Two screws clamp a sliding casting, the blade's bed, to the body of a hand plane. Cutting pushes the bed with 200 N, and friction alone must hold it. At a coefficient of 0.15 that takes 670 N from each screw.

Take the body's seat as zero. Its hole is tapped No. 12-24 (5.49 mm, pitch 1.058 mm), 10.5 mm deep, in cast iron. Above the seat come 5 mm of the sliding casting, with a slot 6 mm wide, and an M6 washer 1.6 mm thick with a 6.4 mm hole. The head therefore seats at 6.6 mm. The blade passes close above: keep the head within 12 mm across and 4.5 mm high.

Owners ease the screws now and then with a flat screwdriver. Damp workshop. 40,000 a year, two to a plane.

At 40,000 a year this is a cold-headed screw with a rolled thread, in C10C steel, zinc plated against damp.

The shank is 15 mm long. After 6.6 mm of casting and washer, 8.4 mm engage in the iron, about one and a half diameters, and the tip stops 2.1 mm short of the end of the tapped thread. A clamping force of 670 N on a stress area of 15.6 mm² is 43 MPa, so soft steel is strong enough.

The head is 10 mm across and 3.5 mm high, inside the room under the blade. It covers the washer's 6.4 mm hole with 1.8 mm to spare all round. A slot 1.2 mm wide and 1.5 mm deep takes the screwdriver, and leaves 2 mm of head beneath it. The tip has a 0.7 mm chamfer to find the hole.

The model, in CadQuery:

```python
"""Frog screw; the frog is the blade's bed. z = 0 is under the head, 6.6 mm above the body's seat, and the shank points down."""

import math

import cadquery as cq

ROD_THREAD = (5.486, 1.058)
TIP = 0.7  # chamfer that starts a thread
SLOT = (1.2, 1.5)
FROG_SCREW = (ROD_THREAD, 15, 10, 3.5, 0.6, SLOT)


def cut_slot(top, size=SLOT):
    """The screwdriver's slot."""
    width, depth = size
    return (
        cq.Workplane("XY", origin=(0, 0, top - depth))
        .box(20, width, 2 * depth, centered=(True, True, False))
    )


def make_screw(thread, length, head_d, head_h, crown, slot):
    r = thread[0] / 2
    crown_r = ((head_d / 2) ** 2 + crown**2) / (2 * crown)  # the crown is a sphere centred on the axis
    mid_x = head_d / 4
    mid_z = head_h - crown_r + math.sqrt(crown_r**2 - mid_x**2)
    screw = (
        cq.Workplane("XZ")
        .moveTo(0, head_h)
        .lineTo(0, -length)
        .lineTo(r - TIP, -length)
        .lineTo(r, TIP - length)
        .lineTo(r, 0)
        .lineTo(head_d / 2, 0)
        .lineTo(head_d / 2, head_h - crown)
        .threePointArc((mid_x, mid_z), (0, head_h))
        .close()
        .revolve(360, (0, 0), (0, 1))
    )
    return screw.cut(cut_slot(head_h, slot))


result = make_screw(*FROG_SCREW)
```
